A small DC motor drives the wheels and brushes of a robot vacuum, and this is the first step of its gearing: 30 to 1, right hand.

Measure from the motor's front face, along its shaft. The shaft is 2 mm across, knurled, and ends at 9 mm. A boss round it, 6.1 mm across, ends at 1.6 mm. The driven wheel has 30 straight teeth of module 0.5 and is 3.2 mm wide. Its axis crosses at right angles, 10 mm to the side, at 10.5 mm from the face. The gearbox leaves a radius of 3.7 mm round the shaft and ends at 14.9 mm.

Speed is 10,500 rpm, greased. The wheel takes about 1 N at its teeth in normal running and 5 N when the drive stalls. It should run quietly. We build 200,000 a year.

One start against 30 teeth gives the ratio. The wheel's pitch radius is 7.5 mm, so 10 mm between the axes leaves the worm a pitch diameter of 5 mm. With module 0.5 it is 6 mm over the thread and 3.75 at the root.

I mould it in acetal, which slides well under grease and is quieter than metal at this speed. It parts through its axis, and a pin forms the bore.

The thread has four turns, 6.3 mm long, centred on the wheel. Its ends run out on cones, so no thin edge of thread is left. The overall end, at 13.6 mm, stays clear of the wall.

A plain neck 4.55 mm across runs back to 2.2 mm from the motor's face, 0.6 clear of the boss. It gives the press fit a grip 6.8 mm long, which has to hold the 5 N along the shaft. The bore is 1.94 mm and goes 0.5 mm deeper than the shaft's end.

The model, in CadQuery:

```python
"""Worm. Single start, right hand, about its own z; the thread's middle lies at z = 0."""

import math
import cadquery as cq

GRIP = 0.06  # on the diameter of a pressed bore; the crests of the shaft's knurl come on top
MOTOR_SHAFT_D = 2
MOTOR_SHAFT_L = 9
WORM_MODULE = 0.5
WORM_D = 5
WORM_TURNS = 4
BACKLASH = 0.14
WORM_REACH = 10.5


def polar(r, angle):
    return r * math.cos(math.radians(angle)), r * math.sin(math.radians(angle))


lead, root, tip = math.pi * WORM_MODULE, WORM_D / 2 - 1.25 * WORM_MODULE, WORM_D / 2 + WORM_MODULE
length, slope = WORM_TURNS * lead, math.tan(math.radians(20))
half = lambda r: (lead / 4 - BACKLASH / 4 + (WORM_D / 2 - r) * slope) / lead * 360
radii = [root + (tip - root) * k / 6 for k in range(7)]
turn = (
    cq.Workplane("XY", origin=(0, 0, -length / 2))
    .spline([polar(r, -half(r)) for r in radii])
    .threePointArc((tip, 0), polar(tip, half(tip)))
    .spline([polar(r, half(r)) for r in reversed(radii)])
    .threePointArc((-root, 0), polar(root, -half(root)))
    .close()
    .twistExtrude(lead, 360)
)
worm = turn
for k in range(1, WORM_TURNS):
    worm = worm.union(turn.translate((0, 0, k * lead)))

for s in (-1, 1):  # the thread runs out on a cone
    runout = (
        cq.Workplane("XZ")
        .polyline([
            (root + 0.1, s * (length / 2 + 0.02)),
            (tip + 1, s * (length / 2 + 0.02)),
            (tip + 1, s * (length / 2 - 1.8)),
        ])
        .close()
        .revolve(360, (0, 0, 0), (0, 1, 0))
    )
    worm = worm.cut(runout)

collar = (
    cq.Workplane("XY", origin=(0, 0, 2.2 - WORM_REACH))
    .circle(root + 0.4)
    .extrude(WORM_REACH - 2.2 - length / 2)
)
bore = (
    cq.Workplane("XY", origin=(0, 0, -WORM_REACH))
    .circle((MOTOR_SHAFT_D - GRIP) / 2)
    .extrude(MOTOR_SHAFT_L + 0.5)
)

result = worm.union(collar).cut(bore)
```
